A brushless alternator gets its field current from a small exciter on the same shaft. Design the exciter's fixed core: ten poles that carry the field coils.

On the shaft axis, an armature 220 mm across and 35 mm long turns at 1,500 rpm inside the core with a 1 mm gap. It has 30 slots, so the field at the pole faces ripples at 30 x 25 = 750 Hz. The core sits in a 350 mm bore, against a shoulder of 338 mm bore, and must not turn in it. Its room is 35 mm long. A screen with a 330 mm opening covers the front edge.

Each coil has 250 turns of 1 mm wire, carries 3 A, and takes 15 mm on every side of its pole and 28 mm of height. The poles need insulation. Cooling air sweeps past. We build 300 a year.

Rippling flux would heat solid poles, so the core is a stack of 0.5 mm sheets of M400-50A. Its 35 mm takes 70 sheets, or 21,000 a year, which makes a stamping die worthwhile. The die also interlocks the sheets.

The bore is 222 mm, for the 1 mm gap. Poles are 36 mm wide, with shoes of 54 mm that spread the field and keep the coils from slipping inward. A finished coil cannot pass such a shoe, so it is wound in place; the wire enters through the 15 mm between neighbouring shoes.

The outer ring is 22 mm thick. Each pole's flux splits both ways, so 18 mm would match the pole's section. Between shoe and ring there are 35 mm at the pole's middle, enough for the 28 mm coil.

The back is ground to 350.09 mm. This gives a press fit in the 350 mm seat and keeps the gap even. A 0.15 mm fused epoxy coat insulates the poles.

The model, in CadQuery:

```python
"""Exciter stator."""

import cadquery as cq

PRESS = 0.09  # interference in the 350 mm seat, on the diameter
EXCITER_L = 35
EXCITER_D = 350
EXCITER_BORE = 222
EXCITER_POLES = 10
EXCITER_POLE_W = 36
EXCITER_SHOE = 118


def make_exciter_stator():
    """Ten-pole field stack, with its poles insulated by fused epoxy"""
    yoke = cq.Workplane("YZ").circle((EXCITER_D + PRESS) / 2).circle(306 / 2).extrude(EXCITER_L)
    poles = (
        cq.Workplane("YZ")
        .polarArray(133, 90, 360, EXCITER_POLES)
        .rect(50, EXCITER_POLE_W)
        .extrude(EXCITER_L)
    )
    shoes = (
        cq.Workplane("YZ")
        .polarArray(EXCITER_SHOE - 6, 90, 360, EXCITER_POLES)
        .rect(12, 54)
        .extrude(EXCITER_L)
    )
    bore = cq.Workplane("YZ").circle(EXCITER_BORE / 2).extrude(EXCITER_L)
    return yoke.union(poles).union(shoes).cut(bore)


result = make_exciter_stator()
```
